The floor of a drone's cargo box is a door that swings down 110° to drop a 10 kg parcel, then springs shut.

Datum: the hinge's pin line at the box's middle; distances run rearward.
- Two spring hinges lie on the door, 6.5 mm below the pin line, with M5 holes 19 mm back at x = ±28 and ±76. Together they close with 0.9 N m.
- The side walls' inner faces are at x = ±118.5 and the walls are 1.5 mm thick. The back wall's outer face is 311 mm back. The door shuts against their lower edges.
- Near the hinges, the opening door swings up between the side walls.
- A catch block under the door takes M3 screws from above at x = ±8, 303 mm back. The release holds it 319.5 mm back.
- An 8 × 3 mm magnet sits at x = -75, 304 mm back.
- The parcel, 200 mm long, presses with 98 N, and with 590 N in a hard landing. It must slide off freely.
- Make 150 a year at low cost.

The springs limit the door's weight. In 3 mm phenolic laminate its sheet weighs about 0.30 kg, centred 156 mm behind the pin: 0.46 N m. Two aluminium angles underneath, with their screws, add 0.125 kg at 162 mm: 0.20 N m. That leaves 0.24 N m of the 0.9 for catch, magnet and friction.

It is routed from sheet, 309.5 mm long and 240 mm wide, so it covers the side walls' edges. Beside the hinges it narrows to 235 mm. There it passes between the walls with 1 mm to spare on each side; at full width it would jam as it opened.

The screws of catch and angles are countersunk from above, so the parcel slides over them. The magnet is bonded in an 8.2 mm hole and lies flush in the sheet.

As a beam from hinge to catch, the sheet alone would see 15 MPa under the resting parcel and, at 7 GPa, sag about 15 mm. A hard landing would raise that to about 90 MPa, close to what such laminate stands. Its 590 N would bow the sheet about 90 mm, yet at 32 mm the end would already have drawn 8.5 mm forward and slipped off the catch.

So two 20 × 20 × 2 mm angles in aluminium 6063-T6 stiffen it from below, from 14 to 310 mm back and from x = ±14 to ±34. Their upright legs are at x = ±14 to ±16, clear of the hinge nuts. The hinge screws at x = ±28 hold their front ends, and are M5 × 20 there to reach right through the lock nuts. M3 × 10 screws with lock nuts hold them at x = ±22, 161 and 303 mm back; the middle ones keep the angles from bending sideways. The angles are cut from stock; the program below builds the sheet with the holes for them.

In a hard landing the angles take 295 N × 110 mm = 32 N m. With 5,760 mm⁴ together and 14.3 mm to the far edge, that is 80 MPa, about half of their yield. They are 107 times as stiff as the sheet (70 GPa × 5,760 mm⁴ against 7 GPa × 540 mm⁴), so the 90 mm shrink to about 1 mm and the end stays on the catch. Behind the last screws the sheet alone reaches the catch: 295 N × 16.5 mm over the 68 mm across both angles gives about 48 MPa, and more at the holes. The door therefore needs a load test at 590 N.

The part in build123d (millimetres):

```python
"""Drop door."""

import math
from functools import cache
from build123d import *

def sin(degrees):
    return math.sin(math.radians(degrees))


def tan(degrees):
    return math.tan(math.radians(degrees))


CLEAR = {2.2: 2.6, 2.5: 2.9, 3: 3.4, 4: 4.5, 5: 5.5}
LEAD_IN = 0.4
SUNK_D = 6.8
GLUE_GAP = 0.1
SIDES = (1, -1)
FLAP_T = 2.5
BOX_W, BOX_L, BOX_Z, SKIN, LID_T = 240, 324, 193, 1.5, 3
BOX_X = BOX_W / 2 - SKIN
BOX_Y = BOX_L / 2 - SKIN
BOX_BACK = BOX_Y + FLAP_T
KNUCKLE_R = 6.5
LEAF_LINE = 19
LEAF_HOLE = 24
BAR_T = 6
DOOR_TOP = BOX_Z + LID_T
DOOR_HINGE_X = 52
LEAF_SCREWS = [s * DOOR_HINGE_X + e * LEAF_HOLE for s in SIDES for e in SIDES]
DOOR_AXIS = (0, BAR_T + KNUCKLE_R - BOX_Y, DOOR_TOP + KNUCKLE_R)
KEEPER = (26, 16, 10)
KEEPER_SCREW = 8
STIFFENER_SCREW, STIFFENER_ROWS = 22, (161, 303)  # for the two angles underneath; the rows are counted from the pin line
MAGNET_AT = (-75, 156)
MAGNET_D = 8
Z = Vector(0, 0, 1)
CUT = Mode.SUBTRACT
ON_BASE = (Align.CENTER, Align.CENTER, Align.MIN)


def outline(*corners):
    """A face through corners (x, y), or (x, y, radius) where one is rounded."""
    points, runs = [Vector(c[0], c[1]) for c in corners], []
    for k, (corner, p) in enumerate(zip(corners, points)):
        if len(corner) == 2:
            runs.append([p])
            continue
        back, on = (points[k - 1] - p).normalized(), (points[(k + 1) % len(points)] - p).normalized()
        half, radius = back.get_angle(on) / 2, corner[2]
        runs.append([p + back * (radius / tan(half)), p + (back + on).normalized() * (radius / sin(half) - radius), p + on * (radius / tan(half))])
    edges = []
    for run, following in zip(runs, runs[1:] + runs[:1]):
        edges += [Edge.make_three_point_arc(*run)] if len(run) == 3 else []
        edges += [Edge.make_line(run[-1], following[0])] if (run[-1] - following[0]).length > 1e-6 else []
    face = Face(Wire(edges))
    return face if face.normal_at().Z > 0 else -face


def boss(at, way, d, length, mode=Mode.ADD):
    with Locations(Plane(at, z_dir=way)):
        Cylinder(d / 2, length, align=ON_BASE, mode=mode)


def taper(at, way, d, end_d, length, mode=Mode.ADD):
    with Locations(Plane(at, z_dir=way)):
        Cone(d / 2, end_d / 2, length, align=ON_BASE, mode=mode)


def hole(at, way, d, depth):
    boss(at, way, d, depth, CUT)


def mouth(at, way, d, size=LEAD_IN):
    """A 90 degree countersink on a hole of that diameter."""
    taper(at, way, d + 2 * size, d, size, CUT)


def sunk_hole(at, way, depth):
    """Takes an ISO 10642 M3 screw."""
    hole(at, way, CLEAR[3], depth)
    mouth(at, way, CLEAR[3], (SUNK_D - CLEAR[3]) / 2)


LEAF_ON_DOOR = [(x, DOOR_AXIS[1] + LEAF_LINE) for x in LEAF_SCREWS]
KEEPER_SCREWS = [(s * KEEPER_SCREW, BOX_BACK - KEEPER[1] / 2) for s in SIDES]
STIFFENER_SCREWS = [(s * STIFFENER_SCREW, DOOR_AXIS[1] + y) for s in SIDES for y in STIFFENER_ROWS]


@cache
def make_drop_door():
    """Narrower at its hinges, where it swings up between the side walls.

    y runs rearward from 148 mm behind the pin line; z = 0 is the underside, 9.5 mm below that line.
    """
    front = DOOR_AXIS[1] + 1.5
    side = [(BOX_X - 1, front, 2), (BOX_X - 1, front + 12, 6), (BOX_W / 2, front + 18, 6), (BOX_W / 2, BOX_BACK, 2)]
    with BuildPart() as door:
        with BuildSketch():
            add(outline(*side, *[(-x, y, r) for x, y, r in reversed(side)]))
            with Locations(LEAF_ON_DOOR):
                Circle(CLEAR[5] / 2, mode=CUT)
            with Locations(MAGNET_AT):
                Circle(MAGNET_D / 2 + GLUE_GAP, mode=CUT)
        extrude(amount=LID_T)
        for x, y in KEEPER_SCREWS + STIFFENER_SCREWS:
            sunk_hole((x, y, LID_T), -Z, LID_T)
    return door.part


result = make_drop_door()
```
